- Backbone of a tractor's automatic hitch: carries the coupling jaws below and the pin's lifting actuator above.
- Datum: the tail plate's rear face, its centreline and the ground; mm.
- Tail plate: M12 threads at ±38, heights 216, 442 and 505. Above 537 the cab's wall stands 9.5 further forward.
- Five welded jaws, 127 wide and 15.9 thick, at heights 246 to 470, every 56.
- Sensors pass forward through the part on the centreline: three with 28 mm nuts at 274, 330 and 386, one with a 20 mm nut at 225.
- Two welded ears hold the actuator at height 1,080, 80 behind the datum. It pulls or pushes with 1,500 N, upright.
- Trailer pull: 4,500 N aft at 386 at worst.
- Rain, road salt; 40 made each year.

The jaws need support at their back and on both sides, and the actuator needs a stiff post half a metre above the last screw. A channel does both. I bend it from 6.35 mm S355: 140.5 mm wide outside, so that the jaws slip in, with flanges 48 mm deep, from 198 to 1,104 mm height. Inside it is 127.8 mm wide. A press brake holds such a width to about 0.5 mm either way, so at 127.3 mm, with only 0.3 mm of play, some channels would come out too narrow for the jaws. The drawing must ask for 127.3 to 128.3 mm, which leaves 0.3 to 1.3 mm of play. A bar through the jaws' pin holes, itself held on the centreline, keeps them in line while they are welded, and the welds bridge the gaps.

Above the screws the actuator bends it with 1,500 N × 68 mm. Over 7,500 mm³ that is 14 MPa, and the top moves by 0.3 mm, so the pin keeps its line. Trailer pull at the top slot puts about 1.7 kN on each of the two nearest M12 screws, well below their preload.

The inside bend radius is 15 mm. That still leaves the web flat to 48.9 mm from the middle, and the screw heads reach 47. The screw and sensor holes are drilled after bending, 34 and 26 mm for the sensors, so their nuts pass through.

The model, in build123d:

```python
"""Hitch mast."""

import math
from build123d import *

MID = 6.35
CLEAR = {3: 3.4, 4: 4.5, 5: 5.5, 6: 6.6, 8: 9, 10: 11, 12: 13.5, 16: 17.5}  # clearance holes of metric screws
UP = (0, 0, 1)
AFT = (1, 0, 0)
SIDES = (-1, 1)
MAST = (70.25, 48)  # half width, depth; 127.8 inside, give or take 0.5, takes jaws 127 wide
MAST_Z = (198, 1104)
MAST_BEND = 15  # inside radius of the channel
JAW_Z = [246 + 56 * k for k in range(5)]
SLOTS_Z = [(low + high) / 2 for low, high in zip(JAW_Z[:3], JAW_Z[1:])]
EYE_WAY = 34
SENSOR_HOLE = 26
PIN_SENSOR_Z = 225
HITCH_BOLTS = [(s * 38, z) for s in SIDES for z in (216, 442, 505)]


def at(point, axis=UP, x=None):
    """A place with its z along axis."""
    return Plane(origin=point, z_dir=axis, x_dir=x).location


def outline(corners):
    """A face through corners (x, y) or (x, y, radius)."""
    points, runs = [Vector(*c[:2]) for c in corners], []
    for k, corner in enumerate(corners):
        here = points[k]
        back, ahead = (points[k - 1] - here).normalized(), (points[(k + 1) % len(points)] - here).normalized()
        radius, half = corner[2] if len(corner) > 2 else 0, math.radians(back.get_angle(ahead)) / 2
        leg = radius / math.tan(half)
        runs.append((here + back * leg, here + (back + ahead).normalized() * (radius / math.sin(half) - radius), here + ahead * leg))
    edges = []
    for before, run in zip(runs[-1:] + runs, runs):
        if (run[0] - before[2]).length > 1e-6:
            edges.append(Edge.make_line(before[2], run[0]))
        if (run[2] - run[0]).length > 1e-6:
            edges.append(Edge.make_three_point_arc(*run))
    face = Face(Wire(edges))
    return face if face.normal_at().Z > 0 else -face


def beside(corners, by):
    """The run of corners that lies so far to the left of an open run, with the radii that follow."""
    points = [Vector(*c[:2]) for c in corners]
    ways = [(b - a).normalized() for a, b in zip(points, points[1:])]
    moved = []
    for corner, point, a, b in zip(corners, points, ways[:1] + ways, ways + ways[-1:]):
        point = point + Vector(-a.Y - b.Y, a.X + b.X) * (by / (1 + a.dot(b)))
        moved.append((point.X, point.Y, corner[2] - by * math.copysign(1, a.cross(b).Z) if len(corner) > 2 else 0))
    return moved


def bent(corners, thickness):
    """The section of a bent sheet: one face runs through corners, and the metal lies to its left."""
    return outline(corners + beside(corners, thickness)[::-1])


def drill(points, axis, d, depth):
    """Holes in the part at hand, entering a face that looks along axis."""
    with Locations(*[at(p, axis) for p in points]):
        Cylinder(d / 2, depth, align=(Align.CENTER, Align.CENTER, Align.MAX), mode=Mode.SUBTRACT)


half, deep = MAST
with BuildPart() as mast:
    with BuildSketch(Plane.XY.offset(MAST_Z[0])):
        add(bent([(deep, half), (0, half, MAST_BEND + MID), (0, -half, MAST_BEND + MID), (deep, -half)], MID))
    extrude(amount=MAST_Z[1] - MAST_Z[0])
    drill([(MID, y, z) for y, z in HITCH_BOLTS], AFT, CLEAR[12], MID)
    drill([(MID, 0, z) for z in SLOTS_Z], AFT, EYE_WAY, MID)
    drill([(MID, 0, PIN_SENSOR_Z)], AFT, SENSOR_HOLE, MID)

result = mast.part
```
